A magnet rotor needs an end plate on each side, to hold its sheet packs together and to give metal that can be drilled away for balance.

- Shaft seat: 24.045 mm. The plate must sit square and hold without a key.
- Length along the shaft: 8 mm, between the pack's end and a shaft collar or retaining ring.
- Pack side: sheets with flats 23 mm from the axis. Dimples stand 0.3 mm proud, out to 43 mm diameter. Magnets lie between radii 23 and 26 and must not creep out endways.
- The rotor's outside is 52.6 mm, and the plate must stay inside it.
- It must not lead the magnets' flux across.
- 3000 rpm, up to about 80 K above assembly temperature.
- 40,000 a year.

Steel would short the magnets' flux at the rotor's ends, so the plate is aluminium, 6061-T6. It is round throughout and comes off a bar lathe complete.

The rim is 50 mm across: inside the rotor's outline, yet 2 mm beyond the magnets' inner faces, so it stops them endways. It is 3 mm thick, which leaves metal for balance drilling. On the pack side a recess 44 mm wide and 0.5 mm deep clears the dimples, and only the outer rim bears.

A 3 mm disc alone would tilt on the shaft. A hub of 32 mm fills the 8 mm length and keeps it square.

The bore is 24.000 mm, so the press is 0.045 mm. Warming the plate by 120 K opens it by 24 × 23.5 × 10⁻⁶ × 120 = 0.068 mm, enough to slide on. In service aluminium grows more than the steel shaft, by about 24 × 12 × 10⁻⁶ × 80 = 0.023 mm, so half of the grip remains when hot.

The model, in build123d:

```python
"""Balancing plate. Its rim lies on the pack, clear of the dimples; the hub keeps it square on the shaft. It goes on warm."""

from build123d import *

LEAD_IN = 0.5
ROTOR_BORE = 24
PLATE_D, PLATE_T, PLATE_HUB_D, PLATE_L, PLATE_RECESS_D, PLATE_RECESS = 50, 3, 32, 8, 44, 0.5


def turned(points, radius=0, corners=()):
    """A solid of revolution through (r, z), with the listed corners rounded."""
    with BuildPart(mode=Mode.PRIVATE) as body:
        with BuildSketch(Plane.XZ) as section:
            with BuildLine():
                Polyline(*points, close=True)
            make_face()
            if corners:
                fillet([section.vertices().sort_by_distance((*points[k], 0))[0] for k in corners], radius)
        revolve(axis=Axis.Z)
    return body.part


bore, hub, recess = ROTOR_BORE / 2, PLATE_HUB_D / 2, PLATE_RECESS_D / 2
with BuildPart() as plate:
    add(turned([(bore + LEAD_IN, PLATE_RECESS), (recess, PLATE_RECESS), (recess + PLATE_RECESS, 0), (PLATE_D / 2, 0), (PLATE_D / 2, PLATE_T), (hub, PLATE_T), (hub, PLATE_L - LEAD_IN),
                (hub - LEAD_IN, PLATE_L), (bore + LEAD_IN, PLATE_L), (bore, PLATE_L - LEAD_IN), (bore, PLATE_RECESS + LEAD_IN)]))

result = plate.part
```
